A robot's cables pass its turning foot as a U-shaped loop in a 16 mm braided sleeve. One end is fixed, the other turns ±160° overhead. We need something smooth for the loop to roll in, 500 a year.

Datum: the turning axis and the floor you stand on. A post rises in the middle, 96 mm across and 102 at its root. The column's wall is 72 mm from the axis, but at the rear it is open to a connector box. A ring turns overhead at height 142. Under it hangs the clip for the loop's moving end, which reaches out to 68 mm from the axis and down to height 123. Its screw head, 72 mm from the axis, comes down to height 139.35. M3 threads are in the floor at x −52, y ±32, x being forward and y to the left. The post has a flat pad on its rear, at x −49 from y −18 to −7, which runs down to the floor. The harness clamp is screwed to it after your piece is in, and stands out to x −73.

Lines come in from the box close to the centre line: the harness, 15 mm thick, at height 24, and two motor leads at heights 10 and 49. The harness slants in from the left, and its left side is at y 22 where it passes 69.5 mm from the axis. From its clamp it turns right, and its outer side comes within 67.5 mm of the axis only at y −45. Nothing may snag the sleeve.

The loop needs a floor below and a wall outside that carries on across the open rear, so the piece is a round cup with a hole for the post. HDPE is slippery against braid and moulds easily in a 2 mm wall.

At the floor the inside radius is 67.1 mm. Beside the 48 mm post that leaves 19 mm for the 16 mm sleeve, enough to roll but not to cross over itself. The wall widens by 1° for release and is 71.5 mm in radius at the top, inside the column's 72. It is 138 mm high and stops 4 mm under the turning ring, but only 1.35 mm under the head of the clip's screw. The clip itself passes inside the wall with 1.3 mm to spare.

The centre hole is 106 mm across and clears the post's root by 2 mm, but the corner of its pad, 52.2 mm from the axis, by only 0.8. A window in the rear wall, up to 56 mm high, lets in the harness and both leads. At the floor it runs from y −52 to 28, which leaves room for the harness where it slants in, for the clamp and for the harness's turn. A slide in the mould forms it, and the floor inside it stays whole.

CAD program (CadQuery, mm):

```python
"""Loop tray. A smooth floor and outer wall for the loop, which also bridges the opening to the connector box."""

import math
import cadquery as cq

CLEAR = {2: 2.4, 2.5: 2.9, 3: 3.4, 4: 4.5, 5: 5.5}
TRAY_H = 138
TRAY_R = 69.1
TRAY_BORE = 106
TRAY_WALL = 2
TRAY_DRAFT = math.tan(math.radians(1))
TRAY_WINDOW, TRAY_SCREWS = [(-53, -20), (29, -20), (25, 56), (-49, 56)], [(-52, 32), (-52, -32)]


def tray_body(wall=0):
    """The drafted cup; with a wall, the room in it."""
    r = TRAY_R - wall
    return (
        cq.Workplane("XZ")
        .polyline([(0, wall), (r, wall), (r + TRAY_H * TRAY_DRAFT, TRAY_H), (0, TRAY_H)])
        .close()
        .revolve(360, (0, 0), (0, 1))
        .edges("<Z")
        .fillet(3 - wall)
    )


def tray_openings():
    """The pedestal's hole, the screw holes, and the window low in the rear wall where the lines come in."""
    floor = TRAY_R - 3.5
    window = (
        cq.Workplane("YZ", origin=(-90, 0, 0))
        .polyline(TRAY_WINDOW)
        .close()
        .extrude(60)
        .edges("|X")
        .edges(">Z")
        .fillet(8)
        .cut(cq.Workplane("XY", origin=(0, 0, -30)).circle(floor).extrude(TRAY_H + 30))
    )
    holes = (
        cq.Workplane("XY", origin=(0, 0, -1))
        .circle(TRAY_BORE / 2)
        .pushPoints(TRAY_SCREWS)
        .circle(CLEAR[3] / 2)
        .extrude(TRAY_WALL + 2)
    )
    return window, holes


window, holes = tray_openings()
result = tray_body().cut(tray_body(TRAY_WALL)).cut(window).cut(holes)
```
